This plate is the earthed floor of a power module. It passes heat from two soldered ceramic substrates, 125 W each, into a greased heat sink below. Measured from the plate's centre, the substrates' copper backs, 26 mm across and 28 mm along, lie at y = ±16 mm, and two plastic holders are glued on at x = ±11.3, y = −40 mm. At y = ±40 mm, knurled spigots 7.6 mm across the crests are pressed 2.7 mm in from above and must not touch the sink; the collar above each, 9.7 mm in diameter, brings down a screw's 4,200 N. Only these two screws hold the plate down, and soldering the substrates draws its middle 0.1 to 0.2 mm up, away from the sink. A plastic hood surrounds the rim with a recess of 32.2 x 92.2 mm, corner radius 1.5 mm, which must also hold a bead of sealant. The yearly need is 200,000.

Heat and solder decide the material: oxygen-free copper conducts about twice as well as aluminium alloys and expands less against the ceramic. It is nickel plated for soldering and against tarnish.

The plate is 3 mm thick. That covers the 2.7 mm spigots with 0.3 mm to spare and gives the heat room to spread; more would mainly add mass.

At 31.6 x 91.6 mm it leaves 0.3 mm all round for the sealant, and its corners have the recess's 1.5 mm radius.

The holes are 7.5 mm, reamed to H7, so the knurl's crests bite by 0.1 mm on diameter. They keep 2 mm of copper to the plate's end. The collar bears on the ring outside the hole: 4,200/(π/4 × (9.7² − 7.5²)) = about 140 MPa, which half-hard copper carries.

A flat outline with two holes suits piercing and blanking at this volume. After blanking, and before the substrates are soldered on, a press bows the plate 0.25 mm toward the sink, between the holes. Left flat, it would stand 0.1 to 0.2 mm hollow under the substrates once they are soldered; with the bow, 0.05 to 0.15 mm toward the sink remains, which the screws spring flat. The model shows the plate in that last state, screwed to the sink, so the bow is given there as a size and not drawn.

The model, in FreeCAD:

```python
"""Baseplate. As it lies on the sink, where the two screws have sprung the rest of its bow flat."""

import FreeCAD as App
import Part
from FreeCAD import Vector

FIXING_PITCH = 80
BASE_W, BASE_L, BASE_T, BASE_R = 31.6, 91.6, 3, 1.5
BASE_HOLE = 7.5  # reamed H7
BASE_BOW = 0.25  # not drawn: pressed toward the sink, between the fixings, before soldering draws 0.1 to 0.2 of it out
FIXINGS = [(0, side * FIXING_PITCH / 2) for side in (-1, 1)]

base = Part.makeBox(BASE_W, BASE_L, BASE_T, Vector(-BASE_W / 2, -BASE_L / 2, 0))
corners = [
    e for e in base.Edges
    if abs(e.BoundBox.ZLength - BASE_T) < 0.01
    and e.BoundBox.XLength < 0.01
    and e.BoundBox.YLength < 0.01
]
base = base.makeFillet(BASE_R, corners)

for x, y in FIXINGS:
    base = base.cut(Part.makeCylinder(BASE_HOLE / 2, BASE_T + 2, Vector(x, y, -1)))

result = base
Part.show(result)
```
